The battery of a drone lies on this part, below the hub. Positions are from its centre, with the nose toward −y.

- It hangs from eight bars, at (±88, −90), (±88, 0), (±88, 90) and (±42, 122). Four more bars at (±88, ±60) hang from it and carry the payload.
- Every bar has two M2.5 threads 8 mm apart: along x on the two at y 122, along y on the rest.
- Batteries are 85 to 120 mm wide and up to 220 mm long. They slide in from the front and are held by 25 mm straps.
- A battery weighs 8 kg, which makes 157 N at 2 g and 392 N in a 5 g landing.
- The legs stand 158 mm to each side.
- 200 a year, for outdoor use.

A flat sheet is enough, as the bars stand close round the battery. I rout it from 1.5 mm woven carbon-fibre laminate with epoxy, 186 × 254 mm, which leaves over 3 mm of sheet outside the outermost screw holes. These are 2.7 mm, for M2.5.

Fourteen slots of 5 × 30 mm take the straps. The outer rows leave 133 mm between them, for packs up to 120 mm wide. The inner rows leave 94 mm, for the narrow ones, so a strap always rises within 20 mm of its pack. The slots' edges are sanded round, as freshly cut carbon frays a strap.

The narrow pack is the worst load, because it bears farther from the bars. At the inner slots 164 mm of sheet is left, and the stress is 78.5 N × 38.5 mm / (164 × 1.5² / 6) = 49 MPa. A 5 g landing puts 196 N on each side and makes that stress 123 MPa. A phenolic sheet would break, at roughly 100 MPa. The carbon sheet breaks at roughly 500 MPa, four times the stress of the landing.

The payload's bars are 30 mm from a hanging bar on the same line, so their load hardly bends the middle. Stiffness speaks for carbon too: a phenolic sheet would sag by an estimated 10 mm under a heavy narrow pack, even at 1 g. The carbon sheet is some seven times as stiff, which brings this down to about 1.5 mm.

CAD program (CadQuery, mm):

```python
"""Upper tray."""

from math import cos, radians, sin
import cadquery as cq

CLEAR_M25 = 2.7
TRAY_T = 1.5  # woven carbon-fibre laminate with epoxy; phenolic would break in a 5 g landing
UPPER_TRAY = (186, 254)
UPPER_R = 3
STRAP_SLOT, STRAP_PITCH, STRAP_ROWS = (5, 30), 60, [(69, 4), (49.5, 3)]
BAR_SCREWS = 8
HANGER_X, HANGER_PITCH, BACK_HANGER = 88, 90, (42, 122)
STRUT_Y = 60


def turned(point, angle):
    """A point of the plane, turned about the origin."""
    c, s = cos(radians(angle)), sin(radians(angle))
    return (point[0] * c - point[1] * s, point[0] * s + point[1] * c)


def four(x, y):
    return [(sx * x, sy * y) for sx in (1, -1) for sy in (1, -1)]


def bar_screws(places):
    return [(x + dx, y + dy) for x, y, a in places for dx, dy in (turned((s * BAR_SCREWS / 2, 0), a) for s in (1, -1))]


HANGERS = [(sx * HANGER_X, k * HANGER_PITCH, 90) for sx in (1, -1) for k in (-1, 0, 1)] + [(sx * BACK_HANGER[0], BACK_HANGER[1], 0) for sx in (1, -1)]
TRAY_POSTS = [(x, y, 90) for x, y in four(HANGER_X, STRUT_Y)]

tray = cq.Workplane("XY").rect(*UPPER_TRAY).extrude(TRAY_T).edges("|Z").fillet(UPPER_R)

for x, count in STRAP_ROWS:
    slots = (
        cq.Workplane("XY")
        .rarray(2 * x, STRAP_PITCH, 2, count)
        .slot2D(STRAP_SLOT[1], STRAP_SLOT[0], 90)
        .extrude(TRAY_T)
    )
    tray = tray.cut(slots)

screws = (
    cq.Workplane("XY")
    .pushPoints(bar_screws(HANGERS + TRAY_POSTS))
    .circle(CLEAR_M25 / 2)
    .extrude(TRAY_T)
)
tray = tray.cut(screws)

result = tray
```
